- **Job:** hold an air cylinder by its nose on the front face of a guide block, and pass its thrust to the block.
- **Datum:** the block's front face, with x from its middle and z from its base.
- **Cylinder:** axis at x 0, z 46. Its 35 mm shoulder lies level with the datum face. The M24 x 2 nose stands 14 mm forward, and its nut is 32 across flats and 8 thick.
- **Block:** M6 threads at x ±45, z 14 and 68. Two 5 mm dowels at x ±28, z 11 stand out 5 mm.
- **Guide rods:** 20 mm, sliding through at x ±50, z 46.
- **Room:** the block's face is 163 x 78 mm. A tool plate returns to 36 mm ahead of the datum, and a nut on the piston rod to 17 mm.
- **Load:** 804 N either way, with knocks of 3 kN both forward and backward.
- **Need:** 1,500 a year.

A flat part with accurate holes is milled from 6061-T6 plate, with the nose bore and dowel holes in one set-up, then anodised.

The nose is 14 mm long and its nut takes 8, so 6 mm is left to clamp. The plate is 12 mm thick for the screws, with a pocket 6 mm deep for the nut. At 46 mm across, the pocket leaves about 4.5 mm round the nut's corners for a socket. A 3 kN knock bends the plate between its screws, 90 mm apart: 3,000 x 90 / 4 = 67,500 N mm. The 28 mm of full thickness beside the pocket, 672 mm³, takes that alone at 100 MPa.

The M6 heads sink 6.5 mm, which keeps them below the front face and leaves 5.5 mm under them. One dowel hole is round and locates the flange. The other is a slot, so it only stops rotation and the pins can't fight over their spacing. The rod holes are 22 mm, 1 mm clear all round, since guiding is the block's work. The outline, 157 x 74 mm, stays inside the block's face.

The model, in build123d:

```python
"""Cylinder flange."""

from build123d import *

AXIS_Z = 46  # cylinder and guide rods above the base
ROD_X = 50
EDGE = 0.5
CLEAR = {6: 6.6, 8: 9}
COUNTERBORE = (11, 6.5)  # for ISO 4762 M6 heads
FLANGE_SCREW_X = 45
FLANGE_SCREW_Z = (14, 68)
DOWEL_X = 28
DOWEL_Z = 11
FLANGE_W, FLANGE_Z, FLANGE_T, FLANGE_CHAMFER = 157, (2, 76), 12, 1
FLANGE_ROD_HOLE, NOSE_HOLE, NUT_POCKET = 22, 24.2, (46, 6)
DOWEL_HOLE, DOWEL_SLOT = (5.1, 6), 1
SIDES = (-1, 1)
MAX = (Align.CENTER, Align.CENTER, Align.MAX)


def both(x, others):
    """A hole pattern on both sides of the middle."""
    return [(side * x, other) for side in SIDES for other in others]


def rear_face(y):
    return Plane(origin=(0, y, 0), x_dir=(1, 0, 0), z_dir=(0, -1, 0))


def front_face(y):
    return Plane(origin=(0, y, 0), x_dir=(-1, 0, 0), z_dir=(0, 1, 0))


def bored_hole(d, depth):
    """A flat-bottomed hole with a lead-in."""
    Cylinder(d / 2, depth, align=MAX, mode=Mode.SUBTRACT)
    Cone(d / 2, d / 2 + EDGE, EDGE, align=MAX, mode=Mode.SUBTRACT)


with BuildPart() as flange:
    with BuildSketch(Plane.XZ) as outline:
        with Locations((0, sum(FLANGE_Z) / 2)):
            Rectangle(FLANGE_W, FLANGE_Z[1] - FLANGE_Z[0])
        chamfer(outline.vertices(), FLANGE_CHAMFER)
        with Locations(*both(ROD_X, [AXIS_Z])):
            Circle(FLANGE_ROD_HOLE / 2, mode=Mode.SUBTRACT)
    extrude(amount=-FLANGE_T)
    with Locations(rear_face(0)):
        with Locations((0, AXIS_Z)):
            bored_hole(NOSE_HOLE, FLANGE_T)
        with Locations((-DOWEL_X, DOWEL_Z)):
            bored_hole(*DOWEL_HOLE)
    with BuildSketch(Plane.XZ):  # the second dowel only clocks the flange
        with Locations((DOWEL_X, DOWEL_Z)):
            SlotCenterToCenter(DOWEL_SLOT, DOWEL_HOLE[0])
    extrude(amount=-DOWEL_HOLE[1], mode=Mode.SUBTRACT)
    with Locations(front_face(FLANGE_T)):
        with Locations((0, AXIS_Z)):
            Hole(NUT_POCKET[0] / 2, NUT_POCKET[1])
        with Locations(*both(FLANGE_SCREW_X, FLANGE_SCREW_Z)):
            CounterBoreHole(CLEAR[6] / 2, COUNTERBORE[0] / 2, COUNTERBORE[1])

result = flange.part
```
